Two joints of a robot's wrist are driven by toothed belts. One pulley design should serve on both reducer inputs.

- Belts: HTD 5M, 9 mm wide. The motor pulleys have 16 and 24 teeth and flanges, 10.5 mm apart, that guide the belt. A set screw holds each on its shaft. The ratios wanted are 2:1 and 4:3.
- Reducer input: a shaft end of Ø41.96 with six M3 threads on Ø35.5.
- On one joint the shaft is hollow, and a cable tube of Ø26.9, which turns slowly with the reducer's output, passes through it and the pulley without touching.
- The belt's middle lies 5 mm beyond the shaft's end on that joint, and 3 mm beyond it on the other.
- Up to 3 N m and 3,750 rpm, reversing constantly.
- Low inertia is wanted, and no wear dust, as the belts run in closed housings.
- Two per robot, 600 a year.

Both ratios come out with 32 teeth: 32/16 = 2 and 32/24 = 4/3. That gives a pitch diameter of 50.9 mm. At 3 N m the belt pulls with only 3 / 0.0255 = 118 N, so 6061 is strong enough and keeps inertia low. The teeth are bare, so their wear is still to be tested.

The blank is turned, and the grooves are milled 3.1 mm wide and 2.2 mm deep. The tooth tips are rounded to R0.5 to clear the fillets at the roots of the belt's teeth. The face is 12 mm wide, and its middle lies 12 / 2 - 2 = 4 mm beyond the shaft's end. As drawn, each belt runs 1 mm off that middle, which leaves only 0.5 mm at one edge. Between its flanges the belt can wander by 0.75 mm, so it can overhang the face by 0.25 mm. Both motor pulleys must be set 1 mm further from their motors before the belts go on; the face then stands 1.5 mm past the belt on each side. It needs no flanges, because the motor pulley guides the belt.

A recess of Ø42, 2 mm deep, centres the pulley on the shaft end, and six 3.4 mm holes take the M3 screws. The bore is 29 mm, which leaves 1 mm all round the cable tube.

CAD program (FreeCAD, mm):

```python
"""Driven pulley. Its recessed face is at z = 0, and the shaft's end seats at z = 2."""

import math
import FreeCAD as App
import Part
from FreeCAD import Vector

CLEAR = {3: 3.4, 4: 4.5, 5: 5.5, 6: 6.6, 8: 9, 10: 11, 16: 18}  # ISO 273 medium
BELT_PITCH = 5
LARGE_TEETH = 32
PITCH_LINE = 0.57
TOOTH_W = 3.1
TOOTH_DEPTH = 2.2
TOOTH_TIP_R = 0.5  # on a pulley's teeth, for the fillets at the roots of the belt's, as ISO 13050 H5M has it
PULLEY_W, PULLEY_BORE, PULLEY_PILOT, PULLEY_RECESS, PULLEY_CIRCLE = 12, 29, 42, 2, 35.5
Z = Vector(0, 0, 1)


def polar(r, degrees):
    return r * math.cos(math.radians(degrees)), r * math.sin(math.radians(degrees))


def ring(diameter, count, start=0):
    return [polar(diameter / 2, start + 360 * k / count) for k in range(count)]


def on_z(z, spots):
    return [Vector(a, b, z) for a, b in spots]


def line(a, b):
    return Part.LineSegment(a, b).toShape()


def arc(a, middle, b):
    return Part.Arc(a, middle, b).toShape()


def pitch_radius(teeth):
    return teeth * BELT_PITCH / (2 * math.pi)


def toothed(teeth):
    """An HTD pulley's outline, with a groove on +x."""
    r = pitch_radius(teeth) - PITCH_LINE
    side = TOOTH_W / 2
    floor = r - TOOTH_DEPTH
    root_r = side - 0.05

    # Centre of the tip's fillet, tangent to the groove's side and the outer circle
    tip_y = -side - TOOTH_TIP_R
    tip_x = math.sqrt((r - TOOTH_TIP_R) ** 2 - tip_y ** 2)
    tip_angle = math.degrees(math.atan2(tip_y, tip_x))
    tip_dx, tip_dy = polar(TOOTH_TIP_R, (tip_angle + 90) / 2)
    root_dx, root_dy = polar(root_r, 225)

    # Half of the groove, from the outer circle to the floor
    half = [
        polar(r, tip_angle),
        (tip_x + tip_dx, tip_y + tip_dy),
        (tip_x, -side),
        (floor + root_r, -side),
        (floor + root_r + root_dx, root_r - side + root_dy),
        (floor, root_r - side),
    ]
    groove = on_z(0, half + [(x, -y) for x, y in reversed(half)])

    step = 360 / teeth
    edges = []
    for k in range(teeth):
        turn = App.Rotation(Z, k * step)
        p = [turn.multVec(point) for point in groove]
        following = App.Rotation(Z, (k + 1) * step).multVec(groove[0])
        land = Vector(*polar(r, (k + 0.5) * step), 0)
        edges += [
            arc(p[0], p[1], p[2]),
            line(p[2], p[3]),
            arc(p[3], p[4], p[5]),
            line(p[5], p[6]),
            arc(p[6], p[7], p[8]),
            line(p[8], p[9]),
            arc(p[9], p[10], p[11]),
            arc(p[11], land, following),
        ]
    return Part.Face(Part.Wire(edges))


pulley = toothed(LARGE_TEETH).extrude(Z * PULLEY_W)
pulley = pulley.cut(Part.makeCylinder(PULLEY_BORE / 2, PULLEY_W + 2, Vector(0, 0, -1)))

recess = Part.makePolygon([
    Vector(0, 0, 0),
    Vector(PULLEY_PILOT / 2 + 0.4, 0, 0),
    Vector(PULLEY_PILOT / 2, 0, 0.4),
    Vector(PULLEY_PILOT / 2, 0, PULLEY_RECESS),
    Vector(0, 0, PULLEY_RECESS),
    Vector(0, 0, 0),
])
pulley = pulley.cut(Part.Face(recess).revolve(Vector(0, 0, 0), Z, 360))

for point in on_z(-1, ring(PULLEY_CIRCLE, 6)):
    pulley = pulley.cut(Part.makeCylinder(CLEAR[3] / 2, PULLEY_W + 2, point))

result = pulley
Part.show(result)
```
